A palletising arm's turret is turned by a worm reducer in its pedestal. This upright shaft carries the torque from the reducer to a slip coupling above it.

Heights are from the ledge in the reducer's hollow output, on which the shaft stands.
- Reducer: bore 55 mm, open at 157. Its shrink disc grips from 125 to 155.
- Coupling: bore 55 mm, lower face at 317, where the shaft must support it. Its shrink disc grips from 319 to 349.
- The next shaft starts at 395 inside the same coupling; the two must not touch.
- Torque: up to 1,400 N m, both ways, with frequent reversals. No side load.
- The shaft goes in from above, by hand, and must come out again for service.
- Indoors, dry.
- 25 a year.

Both hubs grip by shrink disc, so the shaft needs plain round seats and no keyways, which would work loose under reversals. It is turned from 42CrMo4 bright bar.

The seats are 54.97 mm, 0.03 under the bores, so the shaft slides in by hand before the discs are tightened. At 1,400 N m the shear is 16T/πd³ = 43 MPa. That is low for this steel and leaves strength for the clamping pressure.

Between the hubs the body is 60 mm across, from 158 to 317. Its upper shoulder carries the coupling at the right height. Its lower one stays 1 mm clear of the reducer, so the shaft stands on the ledge alone. The total length of 389 leaves 6 mm to the next shaft. Chamfers of 1 mm at both ends lead it into the bores.

CAD program (FreeCAD, mm):

```python
"""Drive shaft."""

import FreeCAD as App
import Part
from FreeCAD import Vector

DISC_T = 20
REDUCER_H = 130
REDUCER_SEAT = (300, 1)
REDUCER_AT = DISC_T - REDUCER_SEAT[1]
SPINDLE_D = 55
SPINDLE_BODY_D = 60
SPINDLE_FOOT = 28
SPINDLE_PLAY = 0.03
COUPLING_AT = 420
COUPLING_L = 150
SHAFT_GAP = 6
WHEEL_NECK = 36

LOWER_SHAFT_L = COUPLING_AT - SHAFT_GAP / 2 - SPINDLE_FOOT
LOWER_SHAFT_BODY = (REDUCER_AT + REDUCER_H + WHEEL_NECK + 1 - SPINDLE_FOOT, COUPLING_AT - COUPLING_L / 2 - SPINDLE_FOOT)
SPINDLE_R = (SPINDLE_D - SPINDLE_PLAY) / 2


def make_drive_shaft():
    """Plain seats for the shrink discs of reducer and coupling."""
    r, body, (low, high) = SPINDLE_R, SPINDLE_BODY_D / 2, LOWER_SHAFT_BODY
    shaft = Part.makeCylinder(r, LOWER_SHAFT_L)
    shaft = shaft.makeChamfer(1, [e for e in shaft.Edges if isinstance(e.Curve, Part.Circle)])
    shaft = shaft.fuse(Part.makeCylinder(body, high - low, Vector(0, 0, low)))
    return shaft.removeSplitter()


result = make_drive_shaft()
Part.show(result)
```
